- This gear turns an inspection camera about its long axis and carries the mark for its upright position.
- Datum: the rear face of the front housing, flush with a 6805 bearing whose inner ring is 28.8 mm across.
- It sits on a 25 mm spindle. A flat on the spindle is centred 5.8 mm behind datum, and a retaining ring's groove starts at 8.2 mm.
- Pinion: module 0.8, 20 teeth, 30.4 mm off axis, from 0.5 to 3.5 mm behind datum.
- An M4 Hall switch at 19 mm radius has its tip 5 mm behind datum. It needs a 3 x 2 mm magnet 1.5 mm away.
- Posts stand outside 29 mm radius.
- Torque 0.26 N m, peak 0.4, at 23 degrees/s. Dry air, light grease.
- 60 a year.

Centres and pinion fix the teeth: 2 x 30.4 / 0.8 - 20 = 56. The peak torque puts 0.4 / 0.0224 = 18 N on a tooth. On a 3 mm face that is under 20 MPa, so free-cutting brass C360 is ample, and it runs well with little grease. The blank is turned, then hobbed on its bore.

A land 28.4 mm across touches only the bearing's inner ring and holds the teeth 0.5 mm clear of the still housing. Behind the teeth a 33 mm hub runs back to 8.2 mm, up to the retaining ring. It gives an M3 set screw enough thread to press on the spindle's flat.

The magnet's pocket is 3.1 mm wide and 2 mm deep, in the rear of the toothed disc between hub and tooth roots. Its face is flush at 3.5 mm, which leaves the switch its 1.5 mm gap.

The part in CadQuery (millimetres):

```python
"""Rotate gear. z runs rearward along the spindle's axis, and the brief's datum lies at z = 68. With the camera upright, -y is up."""

import math
import cadquery as cq

BARREL_REAR = 68
SPINDLE_BEARING = (25, 37, 7, 28.8)  # 6805
FINE_MODULE = 0.8
FINE_BACKLASH = 0.08
ROTATE_TEETH = 56
FINE_GEAR_W = 3
ROTATE_GEAR_L = 8.2
ROTATE_SET = 73.8
INDEX_R = 19
MAGNET_D = 3
MAGNET_T = 2


def polar(radius, angle):
    return radius * math.cos(math.radians(angle)), radius * math.sin(math.radians(angle))


MAGNET_SEAT = (0, -INDEX_R, BARREL_REAR + 0.5 + FINE_GEAR_W)


def half_tooth(module, teeth, radius, backlash):
    """Half the angle that a 20 degree involute tooth takes at a radius, in degrees."""
    pitch_r = module * teeth / 2
    involute = lambda angle: math.tan(angle) - angle
    pressure = math.acos(min(pitch_r * math.cos(math.radians(20)) / radius, 1))
    return math.degrees((math.pi * module / 2 - backlash) / 2 / pitch_r + involute(math.radians(20)) - involute(pressure))


def spur_teeth(z, module, teeth, backlash):
    """The outline of a spur gear, with a tooth on +x."""
    pitch_r = module * teeth / 2
    root, tip = pitch_r - 1.25 * module, pitch_r + module
    flank = lambda r, middle, way: polar(r, middle + way * half_tooth(module, teeth, r, backlash))
    sketch = cq.Workplane("XY", origin=(0, 0, z)).moveTo(*flank(root, 0, -1))
    for middle in (360 * k / teeth for k in range(teeth)):
        sketch = (
            sketch.threePointArc(flank((root + tip) / 2, middle, -1), flank(tip, middle, -1))
            .threePointArc(polar(tip, middle), flank(tip, middle, 1))
            .threePointArc(flank((root + tip) / 2, middle, 1), flank(root, middle, 1))
            .threePointArc(polar(root, middle + 180 / teeth), flank(root, middle + 360 / teeth, -1))
        )
    return sketch.close()


ROTATE_SET_SEAT = (SPINDLE_BEARING[0] / 2 - 0.5, 0, ROTATE_SET)


def make_rotate_gear():
    r = SPINDLE_BEARING[0] / 2
    gear = spur_teeth(BARREL_REAR + 0.5, FINE_MODULE, ROTATE_TEETH, FINE_BACKLASH).extrude(FINE_GEAR_W)
    hub = cq.Workplane("XY", origin=(0, 0, BARREL_REAR + 0.5)).circle(16.5).extrude(ROTATE_GEAR_L - 0.5)
    shoulder = cq.Workplane("XY", origin=(0, 0, BARREL_REAR)).circle(14.2).extrude(1)
    bore = cq.Workplane("XY", origin=(0, 0, BARREL_REAR)).circle(r).extrude(ROTATE_GEAR_L)
    gear = gear.union(hub).union(shoulder).cut(bore)
    gear = gear.faces("<Z").edges(cq.selectors.RadiusNthSelector(0)).chamfer(0.3)

    set_screw = cq.Workplane("YZ", origin=ROTATE_SET_SEAT).workplane(offset=5).circle(3 / 2).extrude(-6)
    magnet = cq.Workplane("XY", origin=MAGNET_SEAT).circle((MAGNET_D + 0.1) / 2).extrude(-MAGNET_T)
    return gear.cut(set_screw).cut(magnet)


result = make_rotate_gear()
```
